Each time the drawer of a gel imager closes, this seal must shut out room light for exposures lasting minutes. A rib on the drawer, about 0.7 mm wide at its tip, presses into it along a closed line 289 mm wide. From the line's lower edge the sides run straight up for 88 mm, then slope in to ±114 mm at the top edge, 127.5 mm up. The line's corners are rounded to 4.5 mm, but to 14.5 mm where the sides begin to slope. The seal sits on a flat plastic face, and the rib stops 4.5 mm short of that face. A rim bounds the seat 3.7 mm outside the rib's line, and screw heads come within 3.7 mm inside it. The drawer is held shut only by a 30 N magnet, which also works against a 2 N switch, so the seal's push must leave a clear surplus. It is used at 10 to 28 °C, and 1,500 a year are needed.

The seal has to be dark yet weak, because whatever it pushes back is taken from a 30 N magnet. I use fine-cell black polyurethane foam of 4 to 6 kPa, die-cut as one closed frame with an adhesive back.

At 6 mm thick, the foam is pressed in 1.5 mm by the rib, a 25% squeeze. The rib drags down foam beside it, so I count about 3 mm of loaded width: 790 x 3 mm² x 0.005 MPa = 12 N. That leaves 30 - 12 - 2 = 16 N to hold the drawer. Foam of 20 kPa would push with about 47 N and open it, so the grade is part of the drawing.

The frame is 6 mm wide and centred on the rib's line, which leaves over 2.5 mm of foam on each side of the tip if the drawer sits off centre. It clears rim and screw heads by 0.7 mm. A web as wide as it is thick cuts cleanly.

CAD program (OpenSCAD, mm):

```openscad
// Gasket.

$fn = 96;

MOUTH = [[152, 17, 12], [152, 115, 22], [118, 159.5, 12]];  // half outline: x, y, corner radius
GASKET_T = 6;
GASKET_W = 6;
GASKET_IN = 7.5;

function unit(v) = v / norm(v);
function xy(p) = [p[0], p[1]];

// Centre of the arc that rounds corner p between its neighbours a and b.
function arc_centre(a, p, b) =
    let (u = unit(xy(a) - xy(p)), v = unit(xy(b) - xy(p)))
    xy(p) + p[2] * (u + v) / abs(cross(u, v));

// Convex outline, symmetric about x = 0, with rounded corners; grow moves its edge outwards.
module outline(half, grow = 0) {
    points = concat(half, [for (i = [len(half) - 1 : -1 : 0]) [-half[i][0], half[i][1], half[i][2]]]);
    n = len(points);
    hull()
        for (i = [0 : n - 1])
            translate(arc_centre(points[(i + n - 1) % n], points[i], points[(i + 1) % n]))
                circle(r = points[i][2] + grow);
}

module seal_line(width) {
    difference() {
        outline(MOUTH, width / 2 - GASKET_IN);
        outline(MOUTH, -width / 2 - GASKET_IN);
    }
}

// Light seal; its adhesive back is at z = 0. The drawer's rib sinks a quarter into it, which takes 12 N.
// The rib's line runs GASKET_IN inside MOUTH, so the line's lower edge is at y = 24.5.
module gasket() {
    linear_extrude(height = GASKET_T)
        seal_line(GASKET_W);
}

gasket();
```
